Two side members run fore and aft in a spraying drone's frame and carry the tank, legs and arms. One part must serve on either side. Datum: mid-length, mid-section; x forward, z up.

- Corner plates lie above and below, 45 mm apart; the arm hinges between them begin at x = ±254. The plates' 8 mm pins pass upright at x = ±165, ±199 and ±241.
- A load cell on top at x = −57 has bolts 17 mm either side, in 9 mm sleeves. Cell leads enter from above at x = −57 and 182, through 8 mm bushes.
- Side fittings bolt across in 8 mm sleeves: x = −121 and −105 at z = −16; x = 105, 121, −182 and −148 at z = 16.
- M4 screws pass through the leg sockets and thread into the rail's wall at x = ±210 and ±230, z = −16.
- Power leads of 6 mm run lengthwise inside, either side of the upright pins.
- Upright bending: 320 N m at x = −40.
- Outdoors, wet, crop chemicals.
- 400 a year.

Leads inside and bending in one main direction call for a closed box, taller than wide. I take 6063-T6 section, 45 × 30 mm with 2 mm walls, sawn to 500 mm. It fills the gap between the plates and stops 4 mm short of the hinges.

The weakest section is at the 9 mm sleeve holes, which cut both top and bottom walls. About 2,680 mm³ of section modulus is left there, so 320 N m gives 120 MPa, against about 170 at yield.

Every side hole goes through both walls, so the same rail fits left or right. The side holes stay 16 mm above or below the middle and leave the centre free for leads. The two lead holes pierce only the top wall. Everything is drilled in a jig and nothing is welded, so the temper is kept. Anodising protects it from the spray.

CAD program (CadQuery, mm):

```python
"""Rail."""

import cadquery as cq

BOX_W, BOX_H, BOX_WALL, BOX_R = 30, 45, 2, 2  # width, height, wall and outer corner radius of the section
RAIL_END = 250
RAIL_BOLTS = (165, 199, 241)
SHEAR_D = 8
SHORT_SLEEVE, LONG_SLEEVE = (8, 5.5, BOX_W), (9, 6.5, BOX_H)  # hole, bore and length: pushed through both walls from outside, where no plate spreads a bolt's load
SIDE_BOLT_Z = 16  # bolts across the rails pass above or below the cables
CRADLE_X = 113
CRADLE_BOLTS = (-8, 8)
GUIDE_X = -165
GUIDE_BOLTS = (-17, 17)
LEG_X = 220
CHEEK_SCREWS = (-10, 10)
CELLS_X = (-57, 182)
CELL_BOLTS = (-17, 17)
CELL_LEAD_HOLE = 8

RAIL_HOLES = ((SHEAR_D, [(s * x, 0) for x in RAIL_BOLTS for s in (1, -1)]), (LONG_SLEEVE[0], [(CELLS_X[0] + x, 0) for x in CELL_BOLTS]))
RAIL_TAPS = [(s * LEG_X + x, -SIDE_BOLT_Z) for x in CHEEK_SCREWS for s in (1, -1)]  # in both walls, so that one rail serves on either side
RAIL_CROSS_HOLES = [(s * CRADLE_X + x, s * SIDE_BOLT_Z) for x in CRADLE_BOLTS for s in (1, -1)] + [(GUIDE_X + x, SIDE_BOLT_Z) for x in GUIDE_BOLTS]

rail = (
    cq.Workplane("YZ")
    .rect(BOX_W, BOX_H)
    .extrude(RAIL_END, both=True)
    .edges("|X")
    .fillet(BOX_R)
    .cut(cq.Workplane("YZ").rect(BOX_W - 2 * BOX_WALL, BOX_H - 2 * BOX_WALL).extrude(RAIL_END, both=True))
)
for d, spots in RAIL_HOLES:
    rail = rail.cut(cq.Workplane("XY").pushPoints(spots).circle(d / 2).extrude(BOX_H, both=True))
rail = (
    rail.cut(cq.Workplane("XY").pushPoints([(x, 0) for x in CELLS_X]).circle(CELL_LEAD_HOLE / 2).extrude(BOX_H))
    .cut(cq.Workplane("XZ").pushPoints(RAIL_CROSS_HOLES).circle(SHORT_SLEEVE[0] / 2).extrude(BOX_W, both=True))
    .cut(cq.Workplane("XZ").pushPoints(RAIL_TAPS).circle(4 / 2).extrude(BOX_W, both=True))
)

result = rail
```
